Each phase and the neutral of a 16 A, 400 V plug needs a rigid contact that also ends the cable core. Distances are from the shoulder by which the contact is held.
- Forward: a 5 mm round shank enters a sprung socket sleeve. Its tip is 45.3 mm from the shoulder.
- The shank passes a moulded hole of 5.2 to 5.4 mm. The shoulder rests on a boss 7.8 mm across and takes 30 N when unplugged.
- Rearward: an insulating pocket, 8 mm across with a 0.9 mm round at its closed end, leaves 14.2 mm of length. A 6.3 mm slot on the outer side gives room for a screw head.
- A flexible core of 1 to 2.5 mm² enters along the axis from behind.
- The core is clamped by a bought M3.5 × 6 screw with a 2.7 mm flat dog point, 0.9 mm long, at 0.8 N m.
- Yearly need: 400,000.

Contact and terminal in one piece avoid a joint in the current path. Brass C360 conducts well enough and cuts cleanly on automatic lathes. The 5 mm shank carries 16/19.6 = 0.8 A/mm².

The head is 7.8 mm across and 14 mm long, turned from 5/16 inch bar. It forms the shoulder and leaves 2.4 mm of thread beside the 3 mm wire bore. At 0.8 N m the screw presses with about 0.8/(0.2 × 0.0035) = 1,140 N, or 43 MPa over the thread's cylinder.

The bore is 10 mm deep, and the screw crosses it 9 mm from the shoulder. The cross hole has a flat floor 0.1 mm beyond the bore, so the dog point squeezes the strands between two flats.

A rounded tip leads into the sleeve. A 0.7 mm chamfer on the head clears the round at the bottom of the pocket.

The part in CadQuery (millimetres):

```python
"""Phase pin."""

import cadquery as cq

PHASE_D = 5
PHASE_SETBACK = 1.2
SEAT_Z = 46.5
PHASE_HEAD_D = 7.8
HEAD_L = 14
HEAD_CHAMFER = 0.7
WIRE_D = 3
PHASE_DEPTH = 10
PHASE_SCREWS = [9]
TIP_L, TIP_DROP, TIP_ROUND, EDGE = 1.4, 0.7, 2.5, 0.3
SCREW_D = 3.5
SCREW_PITCH = 0.6
DOG_L = 0.9
ANVIL = WIRE_D / 2 + 0.1


d = PHASE_D
head_d = PHASE_HEAD_D
setback = PHASE_SETBACK
depth = PHASE_DEPTH
screws = PHASE_SCREWS

tip = setback - SEAT_Z
body = (
    cq.Workplane("XZ")
    .moveTo(0, tip)
    .lineTo(d / 2 - TIP_DROP, tip)
    .radiusArc((d / 2, tip + TIP_L), -TIP_ROUND)
    .lineTo(d / 2, 0)
    .lineTo(head_d / 2, 0)
    .lineTo(head_d / 2, HEAD_L - HEAD_CHAMFER)
    .lineTo(head_d / 2 - HEAD_CHAMFER, HEAD_L)
    .lineTo(0, HEAD_L)
    .close()
    .revolve(360, (0, 0), (0, 1))
)

# Wire bore and flat-bottomed, tapped cross holes
bore = (
    cq.Workplane("XZ", origin=(0, 0, HEAD_L))
    .polyline([(0, 0), (WIRE_D / 2 + EDGE, 0), (WIRE_D / 2, -EDGE), (WIRE_D / 2, -depth), (0, -depth - 0.3 * WIRE_D)])
    .close()
    .revolve(360, (0, 0), (0, 1))
)
body = body.cut(bore)
for hole_d, floor in (SCREW_D - SCREW_PITCH, -ANVIL), (SCREW_D, DOG_L - ANVIL):
    body = body.cut(
        cq.Workplane("YZ")
        .workplane(offset=floor)
        .pushPoints([(0, z) for z in screws])
        .circle(hole_d / 2)
        .extrude(head_d)
    )

result = body
```
